This plate is the rear wall of a plug-in motor starter drawer, and everything inside hangs on it. Sizes in mm from the middle of its lower rear edge: x left as seen from the front, y forward, z up.

- M5 screws from the front: starter at x 70 and 149, z 62 and 143.5; breaker cradle at (-69, 185), (-124, 246), (-82, 236); braces at x -156.5, z 63.5 and 272; transformer at x -68 and -22, z 60.5; earth stud at (20.5, 120).
- Bus connector behind: M4 screws at x -100 and 3, z 263. Its leads pass above z 276, from x -120 to 25.
- Earth clip: M4 through (100, 280).
- Ties of the power leads: three M4 weld studs on the front, at (-3, 175), (-3, 235) and (66, 272).
- Side plate, outer face x 175.5: M4 screws at y 25 and 68, z 18 and 287.
- Keep open for cables: x below -129, z below 50.5.
- 84 holes for sister products, from the family's schedule.
- Plug-in push: 300 N at the connector.
- Height limit 307; dry indoor cabinet; 20,000 a year.

The plate needs about a hundred holes, true to each other, and stiffness against a 300 N push. I take 2 mm DC01 steel, 355 × 305. At 20,000 a year a die pierces, taps and blanks it; a brake then folds it.

A flange 85 deep on the left laps the side plate and takes four of its six screws. A 14 mm lip stiffens the top edge on both sides of the lead gap, with a relief where lip and flange meet.

M5 threads are cut in the plain sheet: 2 / 0.8 = 2.5 turns. The connector's M4 threads get extruded collars, 1.7 high on the front, so 3.7 mm of thread carries them.

The lower right corner is cut away for the cables, with a 14 mm radius at its inner corner. Four C-shaped slots at z 177 leave tongues for wire ties. The sheet is too large to tumble, so its long edges and the open holes are brushed by 0.25. Paint follows, masked at the earth clip and stud, and in a 10 mm spot for each of the three weld studs, which need bare steel.

The model, in build123d:

```python
"""Back plate. The paint is masked off under the whole foot of the ground clip, round the earth stud, and where the three weld studs go."""

from itertools import pairwise
from math import copysign
from build123d import *

THICK, THIN = 2, 1.5  # sheet; every inside bend radius is one thickness
EDGE_BREAK, BRUSH_REACH = 0.25, 12  # what the brush takes off a sheet's cut edges; it misses the shorter ones, in the bends' reliefs
CLEAR = {2.9: 3.2, 3: 3.4, 4: 4.5, 4.2: 4.8, 5: 5.5}
COLLAR_H = {(3, THIN): 1.3, (3, THICK): 1, (4, THIN): 1.5, (4, THICK): 1.7}  # extruded round a thread of that size, in that sheet
WIDTH = 355
HEIGHT = 305
EDGE = WIDTH / 2
NOTCH_X, NOTCH_Z, NOTCH_R = -129, 50.5, 14
CORNER_X, CORNER_Z = -166, 281
LEAD_GAP, LEAD_GAP_Z = (-120, 25), 276
BACK_FLANGE, BACK_LIP = 85, 14
TIE_SLOTS = [(-145.5, -1), (-19, 1), (33.5, -1), (162, 1)]  # x, and the side of the tongue's root
TIE_SLOT, TIE_TONGUE, TIE_SLOT_Z = (12.5, 35), (9, 9.5), 177
PATTERN = {  # one pattern serves every variant of the unit: diameter, then x and z
    9.2: [(-133, 152.5), (-90.5, 27.5), (136.5, 24.5), (136.5, 277.5)],
    4.1: [
        *[(-109, z) for z in (92, 107.5, 114)],
        *[(-104, z) for z in (52, 59.5, 77.5)],
        *[(-93, z) for z in (16.5, 86, 94)],
        *[(-68, z) for z in (48.5, 72, 78.5, 91, 106.5, 123.5)],
        *[(-59, z) for z in (52, 59.5, 77.5)],
        *[(-55, z) for z in (92, 107.5, 114)],
        *[(-22, z) for z in (48.5, 72, 78.5, 91, 106.5, 123.5)],
        *[(x, z) for x in (71, 125.5) for z in (90, 105.5, 112)],
        *[(x, z) for x in (75, 121) for z in (50, 75.5)],
        (-33, 16), (-33, 86), (-11, 16), (-11, 93.5), (20.5, 70), (21.5, 61.5), (44.5, 165.5), (61.5, 59),
        (66.5, 74.5), (83, 58), (83, 117.5), (121, 57.5), (128.5, 218.5), (136.5, 73.5), (141.5, 58), (154.5, 117),
    ],
    3.5: [
        (-93, 136.5), (-58, 136.5), (-92, 67.5), (-57.5, 67.5), (87.5, 135), (122.5, 135), (87.5, 65.5), (122.5, 65.5),
        (-72, 34.5), (12, 33.5), (66.5, 33), (151.5, 32), (-12, 202.5), (-7.5, 67), (71, 153), (153, 215.5),
        (122.5, 249), (92, 254.5), (90, 278),
    ],
    2.9: [(-108, 168.5), (-83, 168.5), (-99.5, 107.5), (-61.5, 107.5), *[(2.5 + 9.5 * k, 93) for k in range(4)]],
}
PAN_SCREW = 18
FRAME_HOLE = 4.8
SIDE_SCREW_Y = (25, 68, 192)
PAN_SCREW_Z = (PAN_SCREW, HEIGHT - PAN_SCREW)
BRACE_X, BRACE_ZS = -156.5, (63.5, 272)  # the upper brace takes the bus connector's push
BRACE_SCREWS = [(BRACE_X, z) for z in BRACE_ZS]
EARTH_AT = (20.5, 120)
CLIP_AT = (100, 280)
STAB_AT, STAB_PITCH = (-48.5, 229.5), 103
WELLS = [(s * STAB_PITCH / 2, 33.5) for s in (-1, 1)]
CRADLE_SCREWS = [(-69, 185), (-124, 246), (-82, 236)]
STARTER_SCREWS = [(x, z) for x in (70, 149) for z in (62, 143.5)]
TRAFO_AT, TRAFO_SCREW_X = (-45, 60.5), 23


def outline(corners):
    """A polygon; a third number at a corner is its radius."""
    with BuildSketch() as sketch:
        Polygon(*[c[:2] for c in corners], align=None)
        for corner in corners:
            if len(corner) > 2 and corner[2]:
                fillet(sketch.vertices().sort_by_distance((*corner[:2], 0))[0], corner[2])
    return sketch.sketch


def circles(d, at=((0, 0),)):
    with BuildSketch() as sketch:
        with Locations(*at):
            Circle(d / 2)
    return sketch.sketch


def strip(line, t):
    """The section of bent sheet along its centre line; a third number at a bend is its inside radius, else t."""
    points = [Vector(*p[:2]) for p in line]
    normals = [Vector(a.Y - b.Y, b.X - a.X).normalized() for a, b in pairwise(points)]
    faces = {1: [], -1: []}
    for given, point, (before, after) in zip(line, points, pairwise([normals[0], *normals, normals[-1]])):
        radius, turn = given[2] if len(given) > 2 else t, before.cross(after).Z
        for hand, corners in faces.items():
            corner = point + (before + after) * (hand * t / 2 / (1 + before.dot(after)))
            corners.append((corner.X, corner.Y, 0 if abs(turn) < 1e-9 else radius + t * (turn * hand < 0)))
    return outline(faces[1] + faces[-1][::-1])


def pad(sketch, span, plane=Plane.XY, draft=0, mode=Mode.ADD):
    """Extrudes a sketch between two heights over a plane; with draft it narrows toward the second."""
    height = span[1] - span[0]
    solids = extrude(sketch, amount=abs(height), dir=(0, 0, 1), mode=Mode.PRIVATE).solids()
    if draft:
        solids = [solid.draft(solid.faces().filter_by(Plane.XY, reverse=True), Plane.XY, draft) for solid in solids]
    place = plane.offset(span[0]).location
    add([place * (solid if height > 0 else solid.mirror(Plane.XY)) for solid in solids], mode=mode)


def cut(sketch, span, plane=Plane.XY, draft=0):
    pad(sketch, span, plane, draft, Mode.SUBTRACT)


def pad_x(sketch, span, draft=0, mode=Mode.ADD):
    """A sketch in y and z, extruded along x."""
    pad(sketch, span, Plane.YZ, draft, mode)


def cut_x(sketch, span, draft=0):
    pad_x(sketch, span, draft, Mode.SUBTRACT)


def pad_y(sketch, span, draft=0, mode=Mode.ADD):
    """A sketch in x and z, extruded along y."""
    pad(sketch, (-span[0], -span[1]), Plane.XZ, draft, mode)


def cut_y(sketch, span, draft=0):
    pad_y(sketch, span, draft, Mode.SUBTRACT)


def sheet_threads(at, face, t, d=4, plane=Plane.YZ):
    """Tapped holes in a sheet that lies between face and face + t, each with an extruded collar on the far side."""
    span = (face, face + copysign(abs(t) + COLLAR_H[d, abs(t)], t))
    pad(circles(d + abs(t), at), span, plane)
    cut(circles(d, at), span, plane)


def sharp_edges(piece):
    """The edges at which two faces of the piece meet at a corner."""
    sides = {}
    for face in piece.faces():
        for edge in face.edges():
            sides.setdefault(edge, []).append(face)
    creases = [edge for edge, faces in sides.items() if faces[0].normal_at(edge @ 0.5).dot(faces[-1].normal_at(edge @ 0.5)) < 0.8]
    return [edge for edge in piece.edges() if edge in creases]


def break_edges(sheet, open_holes=()):
    """The cut edges of a sheet that is too large for the tumbler, as the brush leaves them; so too the round holes of the given diameters."""
    cut_edges = [edge for edge in sharp_edges(sheet) if (round(2 * edge.radius, 1) in open_holes if edge.is_closed else edge.length > BRUSH_REACH)]
    chamfer(cut_edges, EDGE_BREAK)


def tie_slot(x, root):
    (w, h), (reach, tongue) = TIE_SLOT, TIE_TONGUE
    upper = [(-w / 2, h / 2, 1.2), (w / 2, h / 2, 1.2), (w / 2, tongue / 2, 1), (w / 2 - reach, tongue / 2, 1.5)]
    return outline([(x + root * u, TIE_SLOT_Z + s * v, r) for s in (1, -1) for u, v, r in upper[::s]])


brushed = True

bend, mid = 2 * THICK, THICK / 2
right, top = EDGE - bend, HEIGHT - bend
tapped = [*STARTER_SCREWS, *CRADLE_SCREWS, *BRACE_SCREWS, EARTH_AT, *[(TRAFO_AT[0] + s * TRAFO_SCREW_X, TRAFO_AT[1]) for s in (-1, 1)]]
with BuildPart() as plate:
    pad_y(outline([
        (NOTCH_X, 0, 3), (right, 0), (right, top), (LEAD_GAP[1], top), (LEAD_GAP[1], LEAD_GAP_Z, 3), (LEAD_GAP[0], LEAD_GAP_Z, 3),
        (LEAD_GAP[0], top), (CORNER_X, top), (-EDGE, CORNER_Z, 3), (-EDGE, NOTCH_Z, 3), (NOTCH_X, NOTCH_Z, NOTCH_R),
    ]), (0, THICK))
    pad(strip([(right - 1, mid), (EDGE - mid, mid), (EDGE - mid, BACK_FLANGE)], THICK), (0, top))
    pad_x(outline([(bend, top), (BACK_FLANGE, top), (BACK_FLANGE, HEIGHT, 2), (bend, HEIGHT, 1)]), (EDGE - THICK, EDGE))
    for span in ((CORNER_X, LEAD_GAP[0]), (LEAD_GAP[1], right - THICK)):  # the corner between lip and flange has a bend relief
        pad_x(strip([(mid, top - 1), (mid, HEIGHT - mid), (BACK_LIP, HEIGHT - mid)], THICK), span)
    for x, root in TIE_SLOTS:
        cut_y(tie_slot(x, root), (0, THICK))
    for d, places in PATTERN.items():
        cut_y(circles(d, places), (0, THICK))
    cut_y(circles(5, tapped), (0, THICK))  # 2.5 turns in the plain sheet; each bears 2.5 kN
    sheet_threads([(STAB_AT[0] + x, STAB_AT[1] + y) for x, y in WELLS], 0, -THICK, plane=Plane.XZ)
    cut_y(circles(CLEAR[4], [CLIP_AT]), (0, THICK))
    cut_x(circles(FRAME_HOLE, [(y, z) for y in SIDE_SCREW_Y[:2] for z in PAN_SCREW_Z]), (EDGE - THICK, EDGE))
    if brushed:
        break_edges(plate, PATTERN)

result = plate.part
```
